In the motor housing of a ball-screw slide, two angular contact bearings take all the screw's thrust, up to 540 N. This piece holds their outer rings in place. The rings are 28 mm across and end 1 mm below the housing's face, or slightly deeper, since each bearing of the matched pair may be 0.25 mm narrow. A 16 mm screw turns through the middle, and the inner rings measure 17.1 mm. The housing offers four M4 threads, 10 mm deep, on a 28 mm square about the screw's axis. When the carriage runs into its buffer, its nose stops 5.3 mm from the housing's face. Forty are made a year.

The cap must press on the outer rings only, and stay within 5.3 mm of the housing's face.

A spigot 27.8 mm across enters the bearing seat with 0.1 mm of air all round, so the seat alone centres the bearings. It is 1.7 mm long. With two narrow bearings the rings lie 1.5 mm deep; a 1.4 mm spigot would miss them by 0.1 mm, and the screw could shift endwise by that much. This one clamps them with a 0.2 mm gap left under the flange. With full-width ones, a 0.7 mm gap under the flange shows that the rings are clamped. The 23 mm bore stays clear of the screw and the inner rings.

The flange is 40 mm square and 4 mm thick, so with full-width bearings it ends 4.7 mm from the housing, 0.6 mm clear of the carriage. Its M4 screws are countersunk flush; cap heads would stand 4 mm higher and meet the carriage. The thrust is 135 N a screw.

It is milled from 6061 flat bar, with spigot and seating face cut in one holding so that they are square to each other.

The part in OpenSCAD (millimetres):

```openscad
// Bearing cap. The flange's underside lies on z = 0 and the spigot below it; with full-width bearings the housing's face is at z = -0.7.

$fn = 96;
eps = 0.01;

CLEAR = [[3, 3.4], [4, 4.5], [5, 5.5], [6, 6.6], [8, 9]];
LEAD_IN = 0.5;  // chamfer of the bore's outer edge

FIXED_OD = 28;
CAP_S = 40;
CAP_T = 4;
CAP_PITCH = 28;
CAP_BORE = 23;
CAP_LEAD_IN = 0.3;
CAP_SPIGOT = 1.7;  // behind two narrow bearings the rings lie 1.5 deep

// The four corners of a rectangle about x, y.
function grid(across, along, x = 0, y = 0) =
    [for (i = [-1, 1], j = [-1, 1]) [x + i * across / 2, y + j * along / 2]];

// A through hole down from z = 0, with a 90 degree countersink.
module sunk_hole(r, sink_r, through) {
    rotate_extrude()
        polygon([
            [0, -through - eps],
            [r, -through - eps],
            [r, r - sink_r],
            [sink_r + eps, eps],
            [0, eps]
        ]);
}

// For ISO 10642 heads.
module countersunk(m, through) {
    sunk_hole(lookup(m, CLEAR) / 2, 1.12 * m, through);
}

module bored(d, deep, lead_in = LEAD_IN) {
    sunk_hole(d / 2, d / 2 + lead_in, deep);
}

module flange() {
    linear_extrude(CAP_T)
        offset(r = 3)
            square(CAP_S - 2 * 3, center = true);
}

// bears on the outer rings
module spigot() {
    r = FIXED_OD / 2 - 0.1;
    rotate_extrude()
        polygon([
            [0, -CAP_SPIGOT],
            [r - CAP_LEAD_IN, -CAP_SPIGOT],
            [r, -CAP_SPIGOT + CAP_LEAD_IN],
            [r, CAP_T / 2],
            [0, CAP_T / 2]
        ]);
}

module cap() {
    difference() {
        union() {
            flange();
            spigot();
        }
        translate([0, 0, CAP_T])
            bored(CAP_BORE, CAP_T + CAP_SPIGOT);
        for (p = grid(CAP_PITCH, CAP_PITCH))
            translate([p[0], p[1], CAP_T])
                countersunk(4, CAP_T);
    }
}

cap();
```
